- What it does: holds the roots of 152 thin film sheets in a ring and lets each swing by 80 degrees, while the whole root slides along a fixed nose.
- Datum: the plane of the swing centres, collar raised. They lie on a circle of 18.6 mm radius.
- Sheets: 0.1 mm thick, each with a 6.4 mm hole at its swing centre. The hole opens toward the axis through a mouth that leaves 1.6 mm for a web at either end of the swing.
- Nose: 9 mm across, its top 3 mm below the datum.
- Upper stop: a cap's boss, 12.5 mm across, at +6 mm.
- Lower stop: screw heads at -58.5 mm. Travel 35 mm.
- Load: up to 40 N down from the cap, and 3 N from a hanging object, possibly on one side. The travel takes under 0.1 s, dry.
- Five needed yearly.

All the sheets need the same hinge, so I give them one continuous bead, 6 mm thick, on the 18.6 mm circle. Each sheet snaps over it and can swing without a pin of its own. A disc 1.2 mm thick joins the bead to the hub and fits the 1.6 mm the sheets leave for it.

The hub must stay on the nose when raised, yet the nose ends 3 mm below the datum. So the hub is a long sleeve, reaching 23.5 mm down. That keeps 20.5 mm on the nose at the top of the travel, and puts the sleeve's end on the screw heads after exactly 35 mm. With a 9.3 mm bore the tilt stays under one degree.

Nylon slides dry on metal. Powder printing makes the bead, the disc and the sleeve in one piece. A plain two-part mould, parted at the bead's mid-plane, could do so too, but doesn't pay for five a year. The bore's edges are chamfered so they don't catch.

The model, in CadQuery:

```python
"""Root collar."""

import math
import cadquery as cq

LEAD_IN = 0.4
BOWL_DEPTH = 31
BOWL_FLOOR = 3
ACTUATOR_SCREW_HEAD = 2
ARC_IN = 93
ARC_OUT = 118
ARC_X = 80.5
ROOT_ANGLE = -38.5
ARC_MID = (ARC_IN + ARC_OUT) / 2
PIVOT_ARC = 2.6
BEAD_D = 6
COLLAR_WEB = 1.2
COLLAR_D, COLLAR_NECK, COLLAR_BORE = 12.5, 6, 9.3
ROOT_TRAVEL = 35


def on_arc(angle, radius):
    """A point in a sheet's plane, so many degrees along the sheet from its root. Its height is from a deck 32.5 mm below the datum."""
    a = math.radians(ROOT_ANGLE + angle)
    return cq.Vector(ARC_X + radius * math.sin(a), 0, ARC_OUT - radius * math.cos(a))


PIVOT = on_arc(PIVOT_ARC, ARC_MID)
COLLAR_FOOT = BOWL_FLOOR - BOWL_DEPTH + ACTUATOR_SCREW_HEAD + ROOT_TRAVEL


# The roots of the sheets swing on its bead. It slides on the nose, from the cap's boss down to the screw heads
result = (
    cq.Workplane("XY", origin=(0, 0, COLLAR_NECK))
    .circle(COLLAR_D / 2)
    .extrude(-(PIVOT.z + COLLAR_NECK - COLLAR_FOOT))
    .union(cq.Workplane("XY").cylinder(COLLAR_WEB, PIVOT.x))
    .union(cq.Workplane(obj=cq.Solid.makeTorus(PIVOT.x, BEAD_D / 2)))
    .faces(">Z")
    .workplane(origin=(0, 0, COLLAR_NECK))
    .hole(COLLAR_BORE)
    .faces("<Z or >Z")
    .edges(cq.selectors.RadiusNthSelector(0))
    .chamfer(LEAD_IN)
)
```
